Two servo motors stand on the left of a robot's turning base and need a cover against knocks and dripping oil. The room may stay open to air. Datum: base axis, floor z 0, x forward, y left.

Motor one is upright, 130 square, at x 15, y 124, from z 384 to 599. Motor two lies along y at x 150, z 525, 130 square, from y 0 to 215. Leave room for their plugs and leads. The first stands on an iron platform from x −63 to 86, which the cover must fit round from above.

The iron's edge is at y 50; in front, below z 525, it slopes out to y 102 at z 388. In front, a lip of the iron reaches 20 mm on past this edge, in under the cover. Screws go through the cover's outer face at (x 238, y 61, z 527), (217, 97, 433), (165, 61, 621) and (11, 64, 654), each square to the surface there. Their M5 threads begin 4.2 mm under that face, in the lip; the last begins 3.3 mm under it, in a steel bracket. A fitter pulls the cover off to the left. 3,000 a year, in the robot's colour.

At 3,000 a year a mould pays for itself, and it gives the shape and colour in one step. The cover is PC-ABS V0, 3 mm thick, about 300 × 192 × 261 mm, and closed at its left end. All its sides have 1.2° of draft in the direction it is pulled off, which is also the way it leaves the mould.

Inside, its end wall lies at y 239, 24 mm beyond the second motor. The top rises to a hump over the upright motor, well above its end at z 599, where plugs and leads need the height.

The underside has a deep notch round the upright motor and its platform. The notch's sides, and the step that follows the iron's edge, lean so that the mould halves close on a slope and don't scrape.

Broad bevels, up to 4 mm thick, stiffen the closed end. Four M5 holes are drilled in a jig, square to the drafted walls.

The part in build123d (millimetres):

```python
"""Turret cover."""

import math
from collections import namedtuple
from functools import cache
from build123d import *

CENTRE = (0, 0)
DRAFT = math.tan(math.radians(1.2))
SHUT_OFF = math.tan(math.radians(3.5))  # the lean of an edge along which the two halves of a mould or die close on each other
LEAD_IN = 0.5
SHELL = 3
CORD, CORD_GROOVE = 2, (2.7, 1.6)  # O-rings, squeezed by a fifth
Thread = namedtuple("Thread", "pitch clearance head key")
METRIC = {3: Thread(0.5, 3.4, 5.5, 2.5), 4: Thread(0.7, 4.5, 7, 3), 5: Thread(0.8, 5.5, 8.5, 4), 6: Thread(1, 6.6, 10, 5),
          8: Thread(1.25, 9, 13, 6), 10: Thread(1.5, 11, 16, 8), 12: Thread(1.75, 13.5, 18, 10), 16: Thread(2, 18, 24, 14)}
WAYS = {"+X": Vector(1, 0, 0), "-X": Vector(-1, 0, 0), "+Y": Vector(0, 1, 0), "-Y": Vector(0, -1, 0), "+Z": Vector(0, 0, 1), "-Z": Vector(0, 0, -1)}
CUT = Mode.SUBTRACT


def spot(axis, at, u=0, v=0):
    """The point at that place along an axis; u and v are the other two coordinates, in the order x, y, z."""
    return Vector({"X": (at, u, v), "Y": (u, at, v), "Z": (u, v, at)}[axis[-1]])


def on(way, at, point=CENTRE, spin=0):
    """A place whose z points that way."""
    return Plane(spot(way, at, *point), x_dir=(0, 1, 0) if way[1] == "X" else (1, 0, 0), z_dir=WAYS[way]).location * Rot(0, 0, spin)


def shifted(points, by):
    return [(u + by[0], v + by[1], *r) for u, v, *r in points]


def corners(points, inset=0):
    """Corners (u, v, radius) moved inward by inset: one point for a sharp corner, three along the arc of a round one."""
    flat = [complex(*p[:2]) for p in points]
    hand = math.copysign(1, sum((a.conjugate() * b).imag for a, b in zip(flat, flat[1:] + flat[:1])))
    found = []
    for before, here, after, point in zip(flat[-1:] + flat[:-1], flat, flat[1:] + flat[:1], points):
        come, go = (here - before) / abs(here - before), (after - here) / abs(after - here)
        turn = math.atan2((go / come).imag, (go / come).real)
        left, side = 1j * (come + go) / abs(come + go), math.copysign(1, turn)
        here += left * hand * inset / math.cos(turn / 2)
        radius = max(point[2] - inset * hand * side, 0.5) if point[2:] and point[2] else 0
        reach = radius * abs(math.tan(turn / 2))
        arc = [here - come * reach, here + left * side * radius * (1 / math.cos(turn / 2) - 1), here + go * reach] if radius else [here]
        found.append([(p.real, p.imag) for p in arc])
    return found


def outline(axis, at, points, inset=0):
    """A sketch of lines and corner radii, square to an axis."""
    arcs = [[spot(axis, at, *p) for p in arc] for arc in corners(points, inset)]
    edges = []
    for arc, following in zip(arcs, arcs[1:] + arcs[:1]):
        edges += [Edge.make_three_point_arc(*arc)] if len(arc) == 3 else []
        edges.append(Edge.make_line(arc[-1], following[0]))
    return Face(Wire(edges))


def pad(axis, points, start, end, mode=Mode.ADD):
    """Extrudes an outline along an axis."""
    extrude(outline(axis, start, points), abs(end - start), dir=spot(axis, end - start).normalized(), mode=mode)


def drafted(axis, points, parting, *stations, inset=0, draft=DRAFT, mode=Mode.ADD):
    """Lofts an outline with draft away from the parting. A station is a place, or (place, further inset) at a bevelled edge."""
    rows = [s if isinstance(s, tuple) else (s, 0) for s in stations]
    loft([outline(axis, at, points, inset + more + abs(at - parting) * draft) for at, more in rows], ruled=True, mode=mode)


def tube(outside, inside, start, end):
    return [(inside, start), (outside, start), (outside, end), (inside, end)]


Flat = namedtuple("Flat", "name way points top floor cutter", defaults=[20])  # a face or pocket within an outline
Holes = namedtuple("Holes", "name way points d top floor reamed tip", defaults=[False, 0.18])  # tip: the drill's point, per mm of its size
Taps = namedtuple("Taps", "name way points d top floor fine", defaults=[None])
Groove = namedtuple("Groove", "name way points d top floor")  # in a face, for an O-ring of that bore


def pitch_of(taps):
    return taps.fine or METRIC[taps.d].pitch


def drilled_depth(taps):
    return abs(taps.top - taps.floor) + 2 * pitch_of(taps)


def machine(features, frame=Location()):
    """Cuts a table of machined features from the part in hand."""
    for f in features:
        depth = abs(f.top - f.floor)
        if isinstance(f, Flat):
            extrude(frame * outline(f.way, f.floor, f.points), depth, dir=Plane(frame * on(f.way, 0)).z_dir, mode=CUT, clean=False)
            continue
        if isinstance(f, Taps):
            core, deep = f.d - pitch_of(f), drilled_depth(f)
            section = [(f.d, 0), (f.d, -depth), (core, -depth), (core, -deep), (0, -deep - 0.18 * core)]
        elif isinstance(f, Holes):
            section = [(f.d, 0), (f.d, -depth), (0, -depth - f.tip * f.d)]
        elif isinstance(f, Groove):
            section = tube(f.d + CORD + CORD_GROOVE[0], f.d + CORD - CORD_GROOVE[0], -depth, 0)
        elif f.island:
            section = tube(f.d, f.island, -depth, 0)
        elif f.mouth is None:
            section = [(f.d, 0), (f.d, -depth), (0, -depth)]
        else:
            sunk = abs(f.top - f.mouth)
            section = [(f.d + 2 * LEAD_IN, 0), *[(f.d + 2 * LEAD_IN, -sunk)] * (sunk > 0), (f.d, -sunk - LEAD_IN), (f.d, -depth), (0, -depth)]
        tool = Solid.revolve(outline("Y", 0, [(0, 0)] * (section[-1][0] == 0) + [(d / 2, z) for d, z in section]), 360, Axis.Z)
        with Locations(*[frame * on(f.way, f.top, p) for p in f.points]):
            add(tool, mode=CUT, clean=False)


SEAM_Y = 50
COVER_Y = 242
TURRET_COVER = [(-62, 393, 22), (195, 393, 26), (238, 470, 80), (238, 621, 42), (92, 621, 30), (54, 654, 26), (-32, 654, 26), (-62, 622, 26)]
TURRET_SEAM = [(0, 300), (102, 300), (102, 388), (SEAM_Y, 525), (SEAM_Y, 700), (0, 700)]  # y, z: the casting's side of the joint
HUMP_FILLET = 2  # inside the cover, round the slope in which its hump runs out


def shell_body(points, start, end, bevel, wall=0):
    """A moulded cover along y, or with wall the room in it; its closed end has a broad bevel with soft edges."""
    with BuildPart() as body:
        drafted("Y", points, start, start, end - bevel - 4 - wall / 2, (end - bevel + 2 - wall / 2, 2), (end - 2 - wall, bevel * 0.7),
                (end - wall, bevel * 0.7 + 4), inset=wall)
    return body.part


@cache
def turret_cover_body(wall=0):
    with BuildPart() as body:
        add(shell_body(TURRET_COVER, SEAM_Y, COVER_Y, 18, wall))
        pad("X", shifted([(166, 680), (244, 604), (260, 680)], (-wall * 0.7, -wall * 0.7)), -100, 120, CUT)  # the hump runs out
        if wall:
            slope = body.faces().sort_by(Axis((0, 0, 0), (0, 1, 1)))[-1]
            fillet(slope.edges(), HUMP_FILLET)
    return body.part


def hollowed(body, *cores):
    with BuildPart() as part:
        add(body)
        for core in cores:
            add(core, mode=CUT)
    return part.part


TURRET_COVER_SCREWS = [(238, 527, 61, 0), (217.34, 433, 97, -29.2), (165, 621, 61, 90)]
HUMP_SCREW = (11, 654, 64, 90)


def cover_screw(x, z, y, angle, rim=SEAM_Y):
    """On the drafted wall of a moulded cover, square to it."""
    return Pos(x, y, z) * Rot(0, 90 - angle, 0) * Pos(0, 0, (rim - y) * DRAFT) * Rot(-math.degrees(math.atan(DRAFT)), 0, 0)


COVER_HOLE = Holes("screw hole", "+Z", [CENTRE], 5.5, 1, -SHELL - 1)
MOTOR_NOTCH, NOTCH_END, NOTCH_CORNER_Z = (-51, 96), 196, 404  # in the cover's underside, round the upright motor


def motor_notch(z):
    """Its rear side, at low x and here called left, runs through the cover's round corner, and lies at 45 degrees to cut the wall square."""
    left, right, mouth = MOTOR_NOTCH[0] + z - NOTCH_CORNER_Z, MOTOR_NOTCH[1], SEAM_Y - 10
    flare = (NOTCH_END - mouth) * SHUT_OFF
    return outline("Z", z, [(left - flare * 2 ** 0.5, mouth), (right + flare, mouth), (right, NOTCH_END, 8), (left, NOTCH_END, 8)])


@cache
def turret_cover_cutouts():
    with BuildPart() as cutouts:
        pad("X", shifted(TURRET_SEAM, (1, 0)), 88, 280)
        loft([motor_notch(360), motor_notch(420)], ruled=True)
    return cutouts.part


@cache
def turret_cover_moulding():
    return hollowed(turret_cover_body(), turret_cover_body(SHELL), turret_cover_cutouts())


with BuildPart() as part:
    add(turret_cover_moulding())
    for screw in (*TURRET_COVER_SCREWS, HUMP_SCREW):
        machine([COVER_HOLE], cover_screw(*screw))

result = part.part
```
